Inside a robot's sealed head, a NEMA 17 gearmotor hangs its shaft downward to drive a belt, and 100 brackets a year must hold it over the head's flat floor. The motor's face is 59 mm above the floor, with four M3 threads on a 31 mm square and a 22 mm pilot; floor slots let M4 screws come up at x = ±45.5, y = ±15 from the shaft's axis and slide 7 mm along y. The large pulley, 61 mm across and 33 to 53 mm above the floor, stands 56.8 mm away along y, the bracket moves up to 5.5 mm toward it when the belt is fitted, and the belt pulls along y with about 80 N at peak torque.

The pulley, its belt and the moving bracket share the same space, so the bracket has to be open along y. A hat folded from 2 mm 5052 sheet does this: two upright walls, a top for the motor and two feet.

The walls lie parallel to the belt's pull, so they take it in their own plane, where thin sheet is stiff. They stand 64 mm apart inside. When the bracket slides in, the edge of the 61 mm pulley enters 4 mm between them; a wall across that end would strike it.

The bracket is 50 mm long, which carries the motor's 42 mm body and its whole hole pattern. The top has four 3.4 mm holes and a 22.4 mm pilot hole.

Each foot is 18.5 mm wide and holds two M4 clinch nuts, so the belt is tightened from under the head without holding a nut inside. The nuts' holes have their middles 7 mm from the foot's outer edge, and M4 clinch nuts usually need 6.9 mm. A foot 18 mm wide would leave 6.5 mm, 0.4 mm too little, so the edge could bulge and the nuts grip less.

The part in build123d (millimetres):

```python
"""Pan motor bracket."""

from functools import cache
from build123d import *

def grid(dx, dy, x=0, y=0):
    return [(x + i * dx / 2, y + j * dy / 2) for j in (-1, 1) for i in (-1, 1)]


CLEAR = {3: 3.4, 4: 4.5, 5: 5.5, 6: 6.6, 8: 9}
CLINCH = {4: (5.4, 7.9), 5: (6.4, 8.7)}  # shank, body
SHEET = 2
BEND_R = 2
HEAD_LOW = 4
HEAD_BASE_T = 3
HEAD_BASE_Z = HEAD_LOW + SHEET
HEAD_FLOOR = HEAD_BASE_Z + HEAD_BASE_T
PAN_MOTOR_Z = 68
NEMA_HOLES = grid(31, 31)
NEMA_PILOT = 22
MOTOR_HAT_W = 68
HAT_FOOT = 18.5  # leaves 7 from the clinch nuts' middles to the edge
HAT_L = 50
HAT_SCREWS = (11.5, 30)
Z = Vector(0, 0, 1)
HIGH = (Align.CENTER, Align.CENTER, Align.MAX)


def spots(place, points):
    return [place * Location((*point, 0)) for point in points]


def holes(places, d, depth):
    """Flat-bottomed or through holes, down from each place."""
    with Locations(*places):
        Cylinder(d / 2, depth, align=HIGH, mode=Mode.SUBTRACT)


def bent_section(line, thickness=SHEET, radius=BEND_R, plane=Plane.XZ):
    """Section of a folded sheet that lies to the left of the line."""
    points = [Vector(*p) for p in line]
    ways = [(b - a).normalized() for a, b in zip(points, points[1:])]
    lefts = [Z.cross(way) for way in ways]
    others = [p + (a + b) * thickness / (1 + a.dot(b)) for p, a, b in zip(points, lefts[:1] + lefts, lefts + lefts[-1:])]
    with BuildSketch(plane) as section:
        Polygon(*[(p.X, p.Y) for p in points + others[::-1]], align=None)
        for k in range(1, len(points) - 1):
            inner, outer = (others[k], points[k]) if ways[k - 1].cross(ways[k]).Z > 0 else (points[k], others[k])
            for corner, r in ((inner, radius), (outer, radius + thickness)):
                fillet(section.vertices().sort_by_distance(corner)[0], r)
    return section.sketch


def hat_section(width, rise, foot):
    """Feet on z = 0, top face at z = rise."""
    inner = width / 2 - SHEET
    return bent_section([(-width / 2 - foot, 0), (-inner, 0), (-inner, rise - SHEET), (inner, rise - SHEET), (inner, 0), (width / 2 + foot, 0)])


def hat_screws(width, y=0):
    return grid(width + 2 * HAT_SCREWS[0], HAT_SCREWS[1], y=y)


def hat_bracket(width, rise, *patterns):
    with BuildPart() as bracket:
        extrude(hat_section(width, rise, HAT_FOOT), amount=HAT_L / 2, both=True)
        holes(spots(Pos(0, 0, SHEET), hat_screws(width)), CLINCH[4][0], SHEET)
        for d, points in patterns:
            holes(spots(Pos(0, 0, rise), points), d, SHEET)
    return bracket.part


@cache
def make_pan_motor_bracket():
    return hat_bracket(MOTOR_HAT_W, PAN_MOTOR_Z - HEAD_FLOOR, (CLEAR[3], NEMA_HOLES), (NEMA_PILOT + 0.4, [(0, 0)]))


result = make_pan_motor_bracket()
```
